The fixed base of a small desktop robot arm used by school classes. A drum carrying the arm turns on it without end. Heights are from the table, positions from the turning axis.

- Drum: flat underside at 22.4 mm, 97 mm across; centre bore 14.4 mm, from 22.4 to 26 mm.
- A keeper sits over the bore at 26.2 mm. It has a 7 mm square key, 3 mm long, pointing down, and a 2.9 x 13 mm thread-forming screw on the axis.
- Drive pinion hanging from the drum: 18 teeth, module 1, 20°, axis 25 mm out, height 4.5 to 11.3 mm with its screw. It should turn the drum three to four times slower than itself.
- The pinion's servo sweeps radii 19 to 38 mm above 11.8 mm.
- Two screws in the drum, at (−30, 4) and (−17, 4), are driven from below.
- A 2 mm rubber pad lies underneath, with a 72 mm round hole in its middle.
- Loads: 0.10 N m of tilt, 11 N at the pinion's teeth, and knocks.
- Support at least 45 mm out all round, within 110 mm square.
- 100 a year.

The brief asks for a stand, a bearing and a gear on one axis. Filament printing in PLA makes all three as one piece. It is printed upright, so the gear, post and seat come out round.

The pinion's 25 mm offset allows an internal ring of 68 teeth: (68 − 18)/2 = 25, and the ratio is 3.8. Above the teeth the trough opens to 39 mm radius to clear the servo.

The drum slides on a ring 3 mm wide that stands 0.4 mm proud, at 47 mm outer radius. That is far out, where it resists tilt best. A 14 mm post centres the drum with 0.2 mm a side. The post widens to 28 mm at its foot, because the floor there is only 2 mm thick and has to take knocks. A square socket in its top takes the keeper's key.

Two 5.5 mm holes in the floor let a driver through. The outline is a 100 mm rounded square that blends into the drum's circle.

The model, in FreeCAD:

```python
"""Plinth. Under the drum it stands turned by PLINTH_TURN degrees, anticlockwise from above; it is drawn here before that turn, so the driver's holes and the teeth are set back by as much."""

import math
import FreeCAD as App
import Part
from FreeCAD import Vector

PUSH = 0.15  # a side, between printed pieces that stand still
RUN = 0.2  # a side, in printed bearings
SLIDE = 0.3  # between printed faces that pass each other
EDGE = 0.4  # broken edges and lead-ins
MODULE, PRESSURE, THINNED = 1, 20, 0.12
PITCH = math.pi * MODULE
DEDENDUM = 1.25 * MODULE
STUB = 0.8 * MODULE
RING_TEETH = 68
PLINTH_W, PLINTH_R, PLINTH_TURN = 100, 22, 9
PAD_T = 2
BAND_TOP, PLINTH_TOP, FLARE = 12, 22, 0.6
TROUGH_R, TROUGH_FLOOR, RING_TOP = 39, 4, 11.2
SEAT_R, SEAT_W, SEAT_RISE = 47, 3, 0.4  # the ring that the drum slides on
POST_D, KEY_W, KEY_H = 14, 7, 3  # centre post and the retainer's square key
POST_FOOT_D, POST_FOOT_H = 28, 14  # spreads a knock on the drum over the plinth's floor
BIG_PILOT_D = 2.3
ACCESS_D = 5.5
DRUM_R = 48.5
BUSH_TOP = 26  # the drum's bearing on the post
POST_TOP = BUSH_TOP + RUN
SHOULDER_X = -27
FOOT_SCREWS = [(-3, -4), (10, -4)]
Z = Vector(0, 0, 1)


def level(z):
    return Vector(0, 0, z)


def polar(r, degrees, z=0):
    return Vector(r * math.cos(math.radians(degrees)), r * math.sin(math.radians(degrees)), z)


def arc(a, b, c):
    return Part.Arc(a, b, c).toShape()


def half_tooth(teeth, thinned, r):
    """Half the angle of an involute tooth at the radius r."""
    radius = teeth * MODULE / 2
    base = radius * math.cos(math.radians(PRESSURE))
    involute = lambda r: math.tan(math.acos(base / r)) - math.acos(base / r)
    return math.degrees((PITCH / 2 - thinned) / 2 / radius + involute(radius) - involute(r))


def gear_outline(teeth, addendum, dedendum, thinned=THINNED, turn=0, z=0):
    """Involute teeth; the first points at turn degrees from +x."""
    radius = teeth * MODULE / 2
    root, tip = radius - dedendum, radius + addendum
    flank = [(r, half_tooth(teeth, thinned, r)) for r in (root, (root + tip) / 2, tip)]
    half_root, half_tip = flank[0][1], flank[-1][1]
    step = 360 / teeth
    edges = []
    for k in range(teeth):
        at = turn + 360 * k / teeth
        edges.append(arc(*[polar(r, at - half, z) for r, half in flank]))
        edges.append(arc(polar(tip, at - half_tip, z), polar(tip, at, z), polar(tip, at + half_tip, z)))
        edges.append(arc(*[polar(r, at + half, z) for r, half in reversed(flank)]))
        edges.append(arc(polar(root, at + half_root, z), polar(root, at + step / 2, z), polar(root, at + step - half_root, z)))
    return Part.Wire(edges)


def edges_at(shape, z):
    return [e for e in shape.Edges if abs(e.CenterOfMass.z - z) < 0.01]


def plinth_section(blend, z):
    """The plinth's outline, blended from the rounded square (0) to the drum's circle (1)."""
    flat, split = PLINTH_W / 2 - PLINTH_R, 28
    corner = flat + PLINTH_R * math.sqrt(0.5)
    square = [(PLINTH_W / 2, -flat), (PLINTH_W / 2, 0), (PLINTH_W / 2, flat), (corner, corner), (flat, PLINTH_W / 2)]
    circle = [polar(DRUM_R, a, z) for a in (-split, 0, split, 45, 90 - split)]
    p = [Vector(s[0], s[1], z) * (1 - blend) + c * blend for s, c in zip(square, circle)]
    quarter = [arc(*p[:3]) if blend else Part.LineSegment(p[0], p[2]).toShape(), arc(*p[2:])]
    return Part.Wire([edge.rotated(Vector(), Z, 90 * k) for k in range(4) for edge in quarter])


plinth = Part.Face(plinth_section(0, PAD_T)).extrude(level(BAND_TOP - PAD_T))
plinth = plinth.makeChamfer(EDGE, edges_at(plinth, PAD_T))
sections = [plinth_section(0, BAND_TOP), plinth_section(FLARE, (BAND_TOP + PLINTH_TOP) / 2), plinth_section(1, PLINTH_TOP)]
plinth = plinth.fuse(Part.makeLoft(sections, True, False, False, 8))

# ring seat
seat = Part.makeCylinder(SEAT_R, SEAT_RISE, level(PLINTH_TOP))
seat = seat.cut(Part.makeCylinder(SEAT_R - SEAT_W, SEAT_RISE, level(PLINTH_TOP)))
plinth = plinth.fuse(seat)

# room for the base servo
plinth = plinth.cut(Part.makeCylinder(TROUGH_R, PLINTH_TOP - RING_TOP, level(RING_TOP)))

# internal ring gear
ring = Part.Face(gear_outline(RING_TEETH, DEDENDUM, STUB, -THINNED, -PLINTH_TURN, TROUGH_FLOOR))
plinth = plinth.cut(ring.extrude(level(RING_TOP - TROUGH_FLOOR)))

# centre post
post = Part.makeCylinder(POST_D / 2, POST_TOP - TROUGH_FLOOR, level(TROUGH_FLOOR))
post = post.makeChamfer(EDGE, edges_at(post, POST_TOP))
key_w, key_h = KEY_W + 2 * PUSH, KEY_H + SLIDE
post = post.cut(Part.makeBox(key_w, key_w, key_h, Vector(-key_w / 2, -key_w / 2, POST_TOP - key_h)))
post = post.makeChamfer(EDGE, [e for e in edges_at(post, POST_TOP) if isinstance(e.Curve, Part.Line)])
foot = Part.makeCone(POST_FOOT_D / 2, POST_D / 2, POST_FOOT_H, level(TROUGH_FLOOR))
plinth = plinth.fuse([post, foot])
plinth = plinth.cut(Part.makeCylinder(BIG_PILOT_D / 2, POST_TOP - PAD_T, level(PAD_T)))

# for the driver of the drum's two screws, and for grease
for x, z in FOOT_SCREWS:
    access = Part.makeCylinder(ACCESS_D / 2, TROUGH_FLOOR - PAD_T, Vector(SHOULDER_X + x, -z, PAD_T))
    plinth = plinth.cut(access.rotated(Vector(), Z, -PLINTH_TURN))

result = plinth
Part.show(result)
```
